- The load deck of a transfer cart. It carries 3,000 kg on a pallet of 1,200 × 800 or 1,200 × 1,000, set down anywhere on it.
- Datum: the deck's centre.
- Below: steel bars 75 wide and 8 thick, which lie on the tubes of the cart's frame. Two run lengthwise at ±500; five run across at 0, ±480 and ±750.
- Screw heads 30 across stand on the bars at (0, ±500) and (±750, 0), and lifting heads 40 across at (±750, ±500). All rise 20 above the bars and must be reached from above.
- Above: a rubber mat 16 thick covers the deck to its edges. It has a hole of 41 over each head, closed by a plug.
- The cart's shell is 1,680 × 1,180 at its top. Don't reach beyond it.
- The deck is lifted off by crane for service.
- 40 a year.

The widest field between cross bars is 480 − 75 = 405. A full pallet of 1,200 × 800 presses with 0.031 MPa. In 10 mm plate that gives 0.031 × 405² / 8 × 6 / 10² = 38 MPa. S355 yields at 355, which leaves room for pallet runners that concentrate the load, and for a hard set-down.

At 1,575 × 1,075 the plate takes either pallet, and it covers the outer bars to their edges. Lengthwise 187 is to spare at each end. Across, the 800 pallet has 137 at each side, which forgives a careless driver, but the 1,000 one has only 37 and must be set down with care.

All eight holes are 41, so the 40 mm lifting heads pass. They leave 17 of steel to the edge. The heads stand 20 − 10 = 10 above the plate, so the plugs sit over them in the mat's holes, which are 41 too, and one size of plug closes them all.

It is laser-cut from one sheet and welded to the bars, which stiffen it, and then painted.

The part in CadQuery (millimetres):

```python
"""Deck plate, from the centre of its underside."""

import cadquery as cq


def grid(xs, ys):
    return [(x, y) for x in xs for y in ys]


def both(size):
    return (-size, size)


DECK_L = 1575
DECK_W = 1075
DECK_T = 10
PLUG_D = 41
RAIL_Y = 500
CROSS_X = (-750, -480, 0, 480, 750)
END_X = CROSS_X[-1]
DECK_BOLTS = grid((0,), both(RAIL_Y)) + grid(both(END_X), (0,))
LIFT_POINTS = grid(both(END_X), both(RAIL_Y))


result = (
    cq.Workplane("XY")
    .box(DECK_L, DECK_W, DECK_T, centered=(True, True, False))
    .edges("|Z")
    .fillet(2)
    .faces(">Z")
    .workplane(origin=(0, 0, DECK_T))
    .pushPoints(DECK_BOLTS + LIFT_POINTS)
    .hole(PLUG_D)
)
```
